A power wheelchair's tie rod has to push each front wheel's knuckle from well above it. Design the post between the two.

Take the top face of the knuckle's steel plate as zero. The plate is 15.9 mm thick and has an 18 mm through hole for you. The tie rod's ball joint has its centre 81 mm above zero, on the hole's axis. The ball is 14 mm wide between its flats, with a 10 mm bore along that axis, and must be clamped firmly. Its housing is 26 mm across and 10.5 mm thick, and tilts up to 10.3 degrees either way, so the post must not foul it.

A kerb blow puts 6 kN through the rod, level and from either side. Ordinary steering stays under 2 kN. The place is open to spray. Two per chair, 600 a year.

The post is a cantilever with a sideways load at its tip, so it is thick at the root and slim at the ball. It is round throughout, and is turned from S355 bar, which also welds well to the plate.

A 17.8 mm spigot, as long as the plate is thick, centres it in the hole, and a 28 mm shoulder sits on the plate. At that root the blow gives 6 kN x 81 mm = 486 N m, or 226 MPa.

The 28 mm diameter runs 20 mm up, then tapers to 22 mm and steeply to a 14 mm seat, so that the tilting housing stays clear. The neck, 11 mm below the ball's centre, sees 66 N m. The M10 thread leaves a ring of 14 by 10 mm there, and the screw in it isn't counted on: that is about 331 MPa, the highest stress in the post, and only 4% under the 345 MPa at which S355 bar of this thickness yields.

An M10 thread, 19 mm deep in the top, takes the screw that clamps the ball.

CAD program (CadQuery, mm):

```python
"""Steering post.

z = 0 is the spigot's lower end, level with the plate's underside; the plate's top face, the brief's zero, is at z = 15.88.
KNUCKLE_TOP_Z (that underside) and BALL_Z (the ball's centre) are heights above the floor.
"""

import cadquery as cq

T16 = 15.88
PITCH = {3: 0.5, 4: 0.7, 5: 0.8, 6: 1, 8: 1.25, 10: 1.5, 12: 1.75}
LEAD_IN = 0.5
KNUCKLE_TOP_Z = 235
POST_D = 28
POST_HOLE = 18
BALL_Z = 332
BALL_B = 14
BALL_BORE = 10
BALL_SEAT_D = 14


def turned(profile):
    """A round piece from its half section (radius, height)."""
    return cq.Workplane("XZ").polyline(profile).close().revolve(360, (0, 0), (0, 1))


def tapped(at, d, deep):
    """A blind tapped hole: the thread, and the tapping drill's hole and point beyond it."""
    core = (d - PITCH[d]) / 2
    drilled = deep + 4 * PITCH[d]
    return turned([(0, 0), (d / 2, 0), (d / 2, -deep), (core, -deep), (core, -drilled), (0, -drilled - 0.6 * core)]).translate(at)


POST_L = BALL_Z - BALL_B / 2 - KNUCKLE_TOP_Z

r, spigot, seat = POST_D / 2, POST_HOLE / 2 - 0.1, BALL_SEAT_D / 2
body = turned([(0, 0), (spigot - LEAD_IN, 0), (spigot, LEAD_IN), (spigot, T16), (r, T16), (r, T16 + 20), (11, POST_L - 12), (seat, POST_L - 4), (seat, POST_L), (0, POST_L)])

result = body.cut(tapped((0, 0, POST_L), BALL_BORE, 19))
```
